At the rear of a rackmount battery case a two-pole breaker lies on its side behind the panel, and this support holds it against a 50 N push on its lever. Taking x from the breaker's centre, y from the panel's outer face and z from the case's underside (mm), the breaker fills z 80.3 to 116.3 and clips onto the edges of a standard rail, 35 wide and 1.5 thick, whose front face must lie at y 54. The 1.2 thick panel has two notches 10.6 wide at x ±12.6, with their upper edge at z 118.6, and a screw at x 0, z 121.5; the floor's top is at z 1.2, with screws at x ±10, y 46. Yearly need: 2,000.

A separate mounting rail would need its own support, so I make the bracket's upright the rail: 35 wide, in 1.5 mm steel. The blank is laser cut, bent and black zinc plated.

From the upright a foot turns back to the floor screws and a top shelf runs to the panel. The shelf rises by 1.5 towards the upright; a level one would put its bend radius into the breaker's corner. Two tabs, 9.8 wide, enter the panel's notches and keep the shelf from moving sideways or up. A lug between them, 12.4 wide, takes the panel screw.

A 50 N push at z 98.3, on an upright held at floor and shelf, gives about 0.85 Nm. The section is 35 x 1.5²/6 = 13.1 mm³, so the stress is about 65 MPa. The lug's M3 thread starts only 0.3 mm from its bend, so it is drilled and tapped after bending. The foot's two lie 5 mm clear of theirs, so their holes are laser cut with the blank and then tapped.

The model, in CadQuery:

```python
"""Breaker bracket. Tabs and lug sit in the rear panel; the upright is the breaker's 35 mm rail, and the top rises so that its bend clears the breaker."""

import math

import cadquery as cq

T = 1.2
COVER_T = 1
BRACKET_T = 1.5
FLANGE = 15
M3 = 3
HEIGHT = 127.8
TOP = HEIGHT - COVER_T
BREAKER_AT = (-70.3, 98.3)
BREAKER_W = 36
LUG_Z = 121.5
TAB_W, LUG_W = 9.8, 12.4
DIN_W = 35
DIN_Y = 54
BRACKET_Z = BREAKER_AT[1] + BREAKER_W / 2 + 0.4
FOOT_SCREWS = [(side * 10, DIN_Y - 8) for side in (-1, 1)]


def folded(points, t, width):
    """Sheet along the mid-line points in the YZ plane, centred on x, with an inner bend radius of t."""
    points = [cq.Vector(*p) for p in points]
    radius = t + t / 2

    def left(way):
        return cq.Vector(-way.y, way.x)

    # up one side of the mid-line and back along the other
    first = points[0] - left((points[1] - points[0]).normalized()) * (t / 2)
    outline = cq.Workplane("YZ").moveTo(first.x, first.y)
    for path in (points, points[::-1]):
        ways = [(b - a).normalized() for a, b in zip(path, path[1:])]
        start = path[0] + left(ways[0]) * (t / 2)
        outline = outline.lineTo(start.x, start.y)
        for corner, u, v in zip(path[1:-1], ways, ways[1:]):
            turn = u.x * v.y - u.y * v.x
            setback = radius * abs(turn) / (1 + u.dot(v))
            centre = corner - u * setback + left(u) * math.copysign(radius, turn)
            bend_r = radius - math.copysign(t / 2, turn)
            a = corner - u * setback + left(u) * (t / 2)
            m = centre + (corner - centre).normalized() * bend_r
            b = corner + v * setback + left(v) * (t / 2)
            outline = outline.lineTo(a.x, a.y).threePointArc((m.x, m.y), (b.x, b.y))
        end = path[-1] + left(ways[-1]) * (t / 2)
        outline = outline.lineTo(end.x, end.y)
    return outline.close().extrude(width / 2, both=True)


t, mid = BRACKET_T, BRACKET_Z + BRACKET_T / 2
slot_depth = T + 2.5 * t

bracket = folded(
    [
        (0, mid),
        (FLANGE + 5, mid),
        (DIN_Y + t / 2, mid + t),
        (DIN_Y + t / 2, T + t / 2),
        (DIN_Y - 14, T + t / 2),
    ],
    t,
    DIN_W,
)
bracket = bracket.cut(
    cq.Workplane("XY", origin=(0, slot_depth / 2, mid)).box(DIN_W - 2 * TAB_W, slot_depth, t)
)
bracket = bracket.union(
    folded([(T + t / 2, TOP - 2 * T), (T + t / 2, mid), (FLANGE, mid)], t, LUG_W)
)
bracket = (
    bracket.copyWorkplane(cq.Workplane("XZ", origin=(0, T, LUG_Z)))
    .circle(M3 / 2)
    .cutBlind(-t)  # tapped
)
bracket = (
    bracket.copyWorkplane(cq.Workplane("XY", origin=(0, 0, T)))
    .pushPoints(FOOT_SCREWS)
    .circle(M3 / 2)
    .cutBlind(t)  # tapped
)

result = bracket
```
